A crawler's track is tightened by a screw that pushes the front idler forward. This part anchors the screw on the track beam.
- Stands on top of a steel beam 50 mm wide, with corners rounded to 8 mm, to which it can be welded.
- An M16 screw runs along the beam, its axis 22 mm above the beam's top and on its centreline. It must turn freely, with its head behind the part and two thin nuts, 24 mm across flats, in front.
- Worst load: 6.6 kN rearward along the screw, when the track's nose is driven against a tree (0.6 x the full weight of 11 kN, all on one side).
- The guide lugs of the tight track pass 34 mm above the screw's axis.
- Mud and water.
- 400 a year.

The load acts 22 mm above the weld, so bending at the foot decides the thickness: 6.6 kN x 22 mm = 145 N m. On a foot 42 mm wide and 15 mm thick, fully welded, that makes 92 MPa. A 10 mm plate would see 207 MPa, too close to S235's yield for a part that takes blows.

So it is a laser-cut block of 15 mm S235. It needs no bend or machining, and its foot ends 4 mm inside the beam's sides, where the weld fills the gap over the rounded corners. The hole is 17 mm, the fine clearance hole for M16. A laser cut through 15 mm plate can come out 0.2 mm small, and paint takes another 0.1 to 0.2 mm, so a 16.3 mm hole could end up at 15.9 mm and bind the screw. This one keeps at least 16.6 mm; the screw turns freely, and the nuts still bear all round it. The top ends 21 mm above the axis, 13 mm below the passing guide lugs, and its corners are rounded to 15 mm. The nuts bear fully on the face and clear the beam by 8 mm.

CAD program (CadQuery, mm):

```python
"""Tension lug. Origin on the screw's axis, midway through the plate; y points up, z along the beam.
BEAM_Z (the beam's middle) and TENSION_Z (the screw's axis) are heights above the ground."""

import cadquery as cq

BEAM_H = 100
BEAM_Z = 275
BEAM_TOP = BEAM_Z + BEAM_H / 2
LUG_T = 15
TENSION_Z = 347

lug = (
    cq.Workplane("XY")
    .polyline([(-21, BEAM_TOP - TENSION_Z), (21, BEAM_TOP - TENSION_Z), (21, 21), (-21, 21)])
    .close()
    .extrude(LUG_T / 2, both=True)
    .edges("|Z and >Y")
    .fillet(15)
    .faces(">Z")
    .workplane(origin=(0, 0, 0))
    .hole(17)
)

result = lug
```
